A pawl keeps the large charging gear of a breaker mechanism from running back. We need the fixed post on which that pawl turns. Distances are from the outer face of the frame's side plate.
- Plate: rolled steel, 5 mm thick, with a 10 mm hole for the post and access from behind. Its front edge is 11 mm from the hole's centre.
- Pawl: 5 mm thick, cut from rolled plate, bore 10 mm, inner face 20.5 mm out. It must be removable.
- Pawl spring: a torsion coil of 15.8 mm inside diameter, lying 17.1 to 20.1 mm out round the same axis.
- Gear: starts 20.5 mm out; its tips pass 13.7 mm from the post's axis.
- Load: 41 N m on the gear at an arm of 51 mm, so 0.8 kN sideways at the pawl.
- Indoors, greased, 1,500 a year.

The pawl pushes 23 mm outside the plate, so the post has to resist tipping as well as shear. It is turned from C45 in steps and zinc plated.

- An 18 mm body sits on the plate, still 2 mm inside its front edge. An M6 screw from behind pulls it down, over a 14 mm conical spring washer: the screw's own 10 mm head would slip into the plate's hole and clamp nothing. Against 0.8 kN × 23 mm = 18.4 N m the screw needs about 18.4/0.009 = 2 kN, which an M6 holds easily.
- A 9.98 mm spigot in the plate's hole takes the side load, so the screw isn't sheared. It is 4.5 mm long, 0.5 mm short of the plate's back, so a thin plate is still clamped.
- A 15 mm step carries the spring's coil, and the body's shoulder keeps it in place.
- The 9.95 mm journal ends in a circlip groove. Shoulder and clip leave the pawl 0.7 mm of play, as its thickness varies too.

The model, in OpenSCAD:

```openscad
// Pawl post. Its spigot takes the pawl's load into the plate.
// z runs outward from the middle of the frame: the plate's outer face is at z = 35.

$fn = 96;

RUN = 0.05;
SLIP = 0.02;
END_PLAY = 0.2;
PITCH = 1;  // M6, ISO 261, coarse
CORE = 5;  // M6 tap drill
EDGE = 0.4;
PLATE_PLAY = 0.5;
PLATE = 5;
INNER = 30;
OUTER = INNER + PLATE;
HOLD_X = [55.5, 60.5];
HOLD_PIN = 10;
HOLD_THREAD = 17;
HOLD_SPRING_X = 52.5;
eps = 0.01;

// A round body from start through steps [diameter, end], with its ends and shoulders chamfered.
module turn(start, steps, edge = EDGE) {
    last = len(steps) - 1;
    corners = [
        for (i = [0 : last])
            let (
                d = steps[i][0],
                z = i == 0 ? start : steps[i - 1][1],
                end = steps[i][1],
                before = i == 0 ? 0 : steps[i - 1][0],
                after = i == last ? 0 : steps[i + 1][0]
            )
            each concat(
                d - before > 4 * edge ? [[d / 2 - edge, z], [d / 2, z + edge]] : [[d / 2, z]],
                d - after > 4 * edge ? [[d / 2, end - edge], [d / 2 - edge, end]] : [[d / 2, end]]
            )
    ];
    rotate_extrude()
        polygon(concat([[0, start]], corners, [[0, steps[last][1]]]));
}

module groove(d, wide, start) {
    rotate_extrude()
        translate([d / 2, start])
            square([4, wide]);
}

// A tapped hole, below which its drill runs on.
module tapped_hole(d, depth, drill, past) {
    floor_z = depth + past;
    rotate_extrude()
        polygon([
            [0, -eps], [d / 2, -eps], [d / 2, depth], [drill / 2, depth],
            [drill / 2, floor_z], [0, floor_z + drill / 2 * tan(20)]
        ]);
}

// DIN 471, for a 10 mm shaft
CIRCLIP_GROOVE = 9.6;
CIRCLIP_THICKNESS = 1;

foot = INNER + PLATE_PLAY;

difference() {
    turn(foot, [
        [HOLD_PIN - SLIP, OUTER],
        [18, HOLD_SPRING_X - 0.7],
        [15, HOLD_X[0] - END_PLAY],
        [HOLD_PIN - RUN, HOLD_X[1] + 2.8]
    ]);
    groove(CIRCLIP_GROOVE, CIRCLIP_THICKNESS + 0.1, HOLD_X[1] + PLATE_PLAY);
    translate([0, 0, foot])
        tapped_hole(6, HOLD_THREAD, CORE, 2 * PITCH);
}
```
